- Job: seal a piston in a 16 mm honed, hard anodised bore against air from either side, up to 0.7 MPa.
- Groove in the piston: root 11 mm across, 2 mm wide. The piston is 15.9 mm across, and the seal is stretched over it.
- On its way in, the seal passes a 16.5 mm seat with a sharp 1 mm hole in its wall, then a 30° cone down to the bore. It must not touch the hole.
- Motion: 20.4 mm strokes at up to 500 mm/s, greased once, with no oil in the air.
- Friction: at the lowest pressure, 0.06 MPa, the piston has only 10 N to start with.
- Temperature -10 to 60 °C.
- 20,000 a year.

One ring has to seal both ways and start under 10 N, so it is symmetrical, narrow and lightly squeezed. Nitrile suits air, grease and the temperature range.

Free, it is 16.4 mm across: 0.2 mm of squeeze a side in the bore, yet still smaller than the 16.5 mm seat with its sharp hole. It is 1.6 mm wide in the 2 mm groove and ends in a full round crown, so the contact band is narrow. I estimate 5 N to break away when greased, to be tested.

Since the grease must last, each side has a hollow 0.25 mm deep that holds some of it. The waist there is 1.1 mm thick. The inner corners are rounded by 0.3 mm.

The ring is compression moulded. The mould parts in a plane 0.57 mm from the ring's middle, 45° round the crown from its top, which keeps the flash off the band that seals. The deeper half is 15.93 mm across at its mouth, so the 16.4 mm ring is sprung out past 0.23 mm a side, which soft rubber allows. Parting at a side face would leave the steel a feather edge over the crown.

The part in CadQuery (millimetres):

```python
"""Piston seal."""

import math

import cadquery as cq

BORE = 16
SEAL_ROOT_D = 11
SEAL_W, SEAL_SQUEEZE, SEAL_FOOT_R = 1.6, 0.2, 0.3
SEAL_WAIST, SEAL_HOLLOW_R = 1.1, 0.4
SEAL_D = BORE + 2 * SEAL_SQUEEZE
SEAL_WAIST_D = (SEAL_ROOT_D + BORE) / 2

crown = (SEAL_D - SEAL_W) / 2
# Hollows that hold grease
hollow_depth = (SEAL_W - SEAL_WAIST) / 2
hollow_half = math.sqrt(SEAL_HOLLOW_R**2 - (SEAL_HOLLOW_R - hollow_depth) ** 2)
hollow_in = SEAL_WAIST_D / 2 - hollow_half
hollow_out = SEAL_WAIST_D / 2 + hollow_half

seal = (
    cq.Workplane("XZ")
    .moveTo(SEAL_ROOT_D / 2, -SEAL_W / 2)
    .lineTo(hollow_in, -SEAL_W / 2)
    .threePointArc((SEAL_WAIST_D / 2, -SEAL_WAIST / 2), (hollow_out, -SEAL_W / 2))
    .lineTo(crown, -SEAL_W / 2)
    .threePointArc((SEAL_D / 2, 0), (crown, SEAL_W / 2))
    .lineTo(hollow_out, SEAL_W / 2)
    .threePointArc((SEAL_WAIST_D / 2, SEAL_WAIST / 2), (hollow_in, SEAL_W / 2))
    .lineTo(SEAL_ROOT_D / 2, SEAL_W / 2)
    .close()
    .revolve(360, (0, 0), (0, 1))
    .faces("%CYLINDER")
    .edges("%CIRCLE")
    .fillet(SEAL_FOOT_R)
)

result = seal
```
